- Holds a belt tensioner's heading on the engine, anchors its spring, limits its arm's swing and carries the setting mark.
- Datum: pivot axis; rear face z = 0; engine peg toward -x.
- Pressed on a 24.09 mm collar, 2 mm high, against a 40 mm flange.
- Peg: 12 mm across, centre at y = -1.2, between x = -36 and -44 as the unit is set.
- Spring leg: 2.8 mm wire along +y at x = 0, z = 4.6, ending at y = 28.3. It pushes toward +x with up to 2.6 Nm about the pivot.
- Arm: 47.6 mm round from z = 8 up. Two lugs at z = 8 to 11 reach 27.5 mm out, pointing along -y when they stop. Their faces must stop at x = -9.5 and x = 4.5, under about 65 N.
- Pointer tip: 39 mm out, 14.5 degrees from -x toward +y when set; readable within 3 degrees.
- Dry, dusty; 300,000 a year.

All these jobs lie round one flat disc, so one strip of 2 mm S355 can do them. A progressive die pierces, trims and bends it; the hole is reamed to 24 mm and the plate zinc plated.

The fork is 12.5 mm wide, 0.25 mm clear of the peg on each side, and its straight edges cover the peg's whole range. Beside it a notch about 4 mm wide at the mouth marks the pointer's place to 3 degrees either way.

Two tabs are bent up with a 3 mm inside radius, 1.5 times the sheet. Their inner faces stand 25 mm from the pivot, 1.2 mm outside the arm. The stop tab is 14 mm wide, from x = -9.5 to 4.5, and rises to z = 11.5, past the lugs. The anchor tab has an open slot of 3.3 mm, so that the leg drops in from above. The slot's loaded side lies against the wire.

The model, in CadQuery:

```python
"""Base plate."""

import math
import cadquery as cq

PLATE_HOLE = 24  # reamed
PLATE_T = 2
PLATE_D, BEND_R = 42, 3
FORK_W, FORK_ROOT, FORK_Y = 12.5, 34.2, -1.2
FORK = [(-15, 8.4, 0), (-37.8, 15.5, 1), (-38.6, 12.9, 1), (-35.3, 11.7, 1.4), (-36.3, 8.7, 1.4), (-45.6, 9.7, 1),
        (-46.1, FORK_W / 2, 1), (-FORK_ROOT, FORK_W / 2, 0), (-FORK_ROOT, -FORK_W / 2, 0), (-46.1, -FORK_W / 2, 0.6),
        (-46.1, -7.6, 0.6), (-38.5, -9.6, 8), (-15, -9.6, 0)]  # x, y from the fork's middle, corner radius
TAB_AT = 25  # pivot to the inner face of both tabs
STOP_W, STOP_H, STOP_X = 14, 9.5, -2.5
ANCHOR_W, ANCHOR_H, ANCHOR_SLOT, SLOT_ROOT = 14, 5.2, 3.3, 20
WIRE = 2.8


def round_corners(body, corners):
    for x, y, radius in corners:
        if radius:
            body = body.edges("|Z").edges(cq.selectors.NearestToPointSelector((x, y, PLATE_T / 2))).fillet(radius)
    return body


def bent_tab(side, x, width, height):
    """A tab from the start of its bend to its upper end."""
    bend_z = PLATE_T + BEND_R
    outer = BEND_R + PLATE_T
    c = math.sqrt(0.5)
    return (
        cq.Workplane("YZ", origin=(x, 0, 0))
        .moveTo(side * root, 0)
        .threePointArc((side * (root + outer * c), bend_z - outer * c), (side * (root + outer), bend_z))
        .lineTo(side * (root + outer), PLATE_T + height)
        .lineTo(side * TAB_AT, PLATE_T + height)
        .lineTo(side * TAB_AT, bend_z)
        .threePointArc((side * (root + BEND_R * c), bend_z - BEND_R * c), (side * root, PLATE_T))
        .close()
        .extrude(width / 2, both=True)
    )


root = TAB_AT - BEND_R

# fork, with the round root of its slot between the two prongs
points = [(x, FORK_Y + y) for x, y, radius in FORK]
fork = (
    cq.Workplane("XY")
    .polyline(points[:8])
    .threePointArc((-FORK_ROOT + FORK_W / 2, FORK_Y), points[8])
    .polyline(points[9:], includeCurrent=True)
    .close()
    .extrude(PLATE_T)
)
fork = round_corners(fork, [(x, FORK_Y + y, radius) for x, y, radius in FORK])

# the flat plate, up to the bends
plate = (
    cq.Workplane("XY")
    .circle(PLATE_D / 2)
    .extrude(PLATE_T)
    .union(fork)
    .union(cq.Workplane("XY").moveTo(0, root / 2).rect(ANCHOR_W, root).extrude(PLATE_T))
    .union(cq.Workplane("XY").moveTo(STOP_X, -root / 2).rect(STOP_W, root).extrude(PLATE_T))
)
plate = (
    plate.edges("|Z")
    .filter(lambda e: abs(math.hypot(e.Center().x, e.Center().y) - PLATE_D / 2) < 0.01 and e.Center().x < ANCHOR_W)
    .fillet(PLATE_T / 2)
)
plate = plate.cut(cq.Workplane("XY").circle(PLATE_HOLE / 2).extrude(PLATE_T))

# tabs
plate = plate.union(bent_tab(1, 0, ANCHOR_W, ANCHOR_H)).union(bent_tab(-1, STOP_X, STOP_W, STOP_H))

tab_end = TAB_AT + PLATE_T
slot = (
    cq.Workplane("XY")
    .center((WIRE - ANCHOR_SLOT) / 2, tab_end)  # the leg bears on the +x side
    .slot2D(2 * (tab_end - SLOT_ROOT), ANCHOR_SLOT, 90)
    .extrude(PLATE_T + ANCHOR_H)
)
plate = plate.cut(slot)

# upper corners of both tabs
plate = (
    plate.edges("|Y")
    .filter(lambda e: e.Center().z > PLATE_T + ANCHOR_H - 0.01)
    .fillet(PLATE_T / 2)
)

result = plate
```
